- Covers the control box of an inspection robot that works outdoors in rain, and comes off for service.
- Datum: the box's centre, seen from above; "front" is the side with the switches.
- Box: 282 × 260 mm outside. Its rim is a flat flange 18 mm wide, with a foam gasket of the same outline.
- Eight M3 threads in the rim: at the four corners, 131 mm to the side and 120 mm to front or rear, and halfway along each side. Spacers there limit how far the gasket is squeezed.
- The radio's lamps must be read with the lid shut. The radio is 80 × 44 mm, centred 54 mm to the front.
- A clear plastic pane, 132 × 88 × 2 mm, is available for this. It is glued on from outside, centred 66 mm to the front.
- 10 a year.

The gasket does the sealing, so the lid has to be flat and little else. A folded lid would need corners closed and would hide the gasket; a plain sheet shows at a glance whether it is seated.

It is 1.5 mm 5052-H32, which stands weather unpainted. The laser cuts it to the box's own 282 × 260 mm, with 2 mm corners. Eight 3.4 mm holes follow the rim's threads, so no stretch between screws is longer than 131 mm. The screws pull down on spacers, which keeps the thin sheet from dishing around them.

The window is 108 × 64 mm. That leaves the pane a glued border 12 mm wide on every side and uncovers nearly all of the radio. Its corners have a 5 mm radius, so the bead of glue runs round them without a break.

CAD program (build123d, mm):

```python
"""Lid."""

from build123d import *

Z = Vector(0, 0, 1)
CUT = Mode.SUBTRACT
ENDS = SIDES = (1, -1)
CLEAR = {3: 3.4, 4: 4.5, 5: 5.5, 6: 6.6, 8: 9}
BOX_L = 282
BOX_W = 260
BOX_T = 1.5
LID_INSET = 10
LID_X, LID_Y = BOX_L / 2 - LID_INSET, BOX_W / 2 - LID_INSET
LID_SCREWS = [(x, s * LID_Y) for s in SIDES for x in (-LID_X, 0, LID_X)] + [(e * LID_X, 0) for e in ENDS]
PANE_L = 132
PANE_W = 88
PANE_Y = -66
PANE_LAP = 12


def outline(points, plane=Plane.XY):
    """A polygon of (u, v) corners; a third number rounds that corner."""
    with BuildSketch(plane) as sketch:
        Polygon(*[p[:2] for p in points], align=None)
        for u, v, r in (p for p in points if len(p) > 2):
            fillet(sketch.vertices().sort_by_distance((u, v, 0))[0], r)
    return sketch.sketch


def rounded(u0, u1, v0, v1, r, plane=Plane.XY):
    return outline([(u0, v0, r), (u1, v0, r), (u1, v1, r), (u0, v1, r)], plane)


def rod(d, start, way, length, mode=Mode.ADD):
    with Locations(Plane(start, z_dir=way)):
        Cylinder(d / 2, length, align=(Align.CENTER, Align.CENTER, Align.MIN), mode=mode)


def hole(d, mouth, into, depth):
    rod(d, mouth, into, depth, CUT)


def through(d, point, way):
    hole(d, Vector(point) - way * 600, way, 1200)


def lid_blank(thickness, opening, holes):
    with BuildPart() as part:
        extrude(rounded(-BOX_L / 2, BOX_L / 2, -BOX_W / 2, BOX_W / 2, 2), thickness)
        extrude(opening, thickness, mode=CUT)
        for x, y in LID_SCREWS:
            through(holes, (x, y, 0), Z)
    return part.part


x, y = PANE_L / 2 - PANE_LAP, PANE_W / 2 - PANE_LAP

result = lid_blank(BOX_T, rounded(-x, x, PANE_Y - y, PANE_Y + y, 5), CLEAR[3])  # the radio's lamps are read through it
```
